A robot's column stands on a 15 mm steel deck, and the deck needs support between the two side rails of its floor frame. Design the member that gives it.

- The rails' inner faces are 540 mm apart. They are S235 tube, 80 high, with their tops against the deck.
- Two members lie 130 in front of and behind the column's axis; a third supports the deck's rear end.
- An emergency stop puts 1,900 N m into the column. Taken fore and aft by two members 260 apart, that is about 7.3 kN on each at mid-span, up or down.
- Sag at mid-span under that load: 0.1 mm at most, since it tilts the arm.
- Height available below the deck: 95 mm.
- Indoor use, coated together with the frame. 600 a year.

Sag rather than strength sets the section. A box tube 150 wide and 80 high with a 5 mm wall has about 2.3 million mm⁴. With 7.3 kN in the middle of 540 mm it bends by 0.05 mm and sees about 17 MPa, even if the deck helps with nothing.

At 80 high it is level with the rails above and below, so the deck lies flat on all of them. The 150 width puts a broad bearing face under the deck near the column's screws.

The piece is S235 box section sawn square to 540 and welded to both rails and the deck. It needs no holes, and its open ends are closed by the rails. One length serves all three places, so the saw stop is set once.

CAD program (build123d, mm):

```python
"""Cross member."""

import math
from functools import cache
from build123d import *

DECK_HALF = 420
BEAM_W, BEAM_H, BEAM_WALL, BEAM_R = 150, 80, 5, 8
SLOT_RUN = 3
UP, DOWN = (Align.CENTER, Align.CENTER, Align.MIN), (Align.CENTER, Align.CENTER, Align.MAX)
PITCH = {2.5: 0.45, 3: 0.5, 4: 0.7, 5: 0.8, 6: 1, 8: 1.25, 10: 1.5, 12: 1.75, 16: 2, 20: 1.5, 22: 1.5, 32: 1.5}  # fine from M20


def tap_drill(d):
    return round(d - PITCH[d], 2 if d < 3 else 1)


def reamer_drill(d):
    return round(round(d) - 0.2, 1)


def pilot_depth(holes):
    return holes.depth + math.ceil(2.5 * PITCH[holes.d])


def drill(*patterns):
    """Cuts holes into the piece that is being built."""
    for holes in patterns:
        above = 3 if holes.through or holes.kind == "spot" else 0
        floors = [p * Pos(0, 0, -holes.depth) for p in holes.places]
        if holes.kind == "slot":
            with BuildSketch(*floors, mode=Mode.PRIVATE) as sketch:
                SlotCenterToCenter(SLOT_RUN, holes.d)
            extrude(sketch.sketch, amount=holes.depth + above, mode=Mode.SUBTRACT)
            continue
        with Locations(*floors):
            if holes.kind == "sink":
                Cone(holes.d / 2 - holes.depth, holes.d / 2 + 0.5, holes.depth + 0.5, align=UP, mode=Mode.SUBTRACT)
            else:
                Cylinder(holes.d / 2, holes.depth + above, align=UP, mode=Mode.SUBTRACT)
        if holes.kind == "tap" and not holes.through:
            with Locations(*holes.places):
                Cylinder(tap_drill(holes.d) / 2, pilot_depth(holes), align=DOWN, mode=Mode.SUBTRACT)
        if holes.kind == "ream" and not holes.through:
            with Locations(*holes.places):
                Cylinder(reamer_drill(holes.d) / 2, holes.depth + 0.5, align=DOWN, mode=Mode.SUBTRACT)


CROSS_L = 2 * (DECK_HALF - BEAM_W)


def frame_tube(length, *holes):
    """Along x from 0, about its own axis."""
    with BuildPart() as part:
        with BuildSketch(Plane.YZ):
            RectangleRounded(BEAM_W, BEAM_H, BEAM_R)
            RectangleRounded(BEAM_W - 2 * BEAM_WALL, BEAM_H - 2 * BEAM_WALL, BEAM_R - BEAM_WALL, mode=Mode.SUBTRACT)
        extrude(amount=length)
        drill(*holes)
    return part.part


@cache
def make_cross_member():
    return frame_tube(CROSS_L)


result = make_cross_member()
```
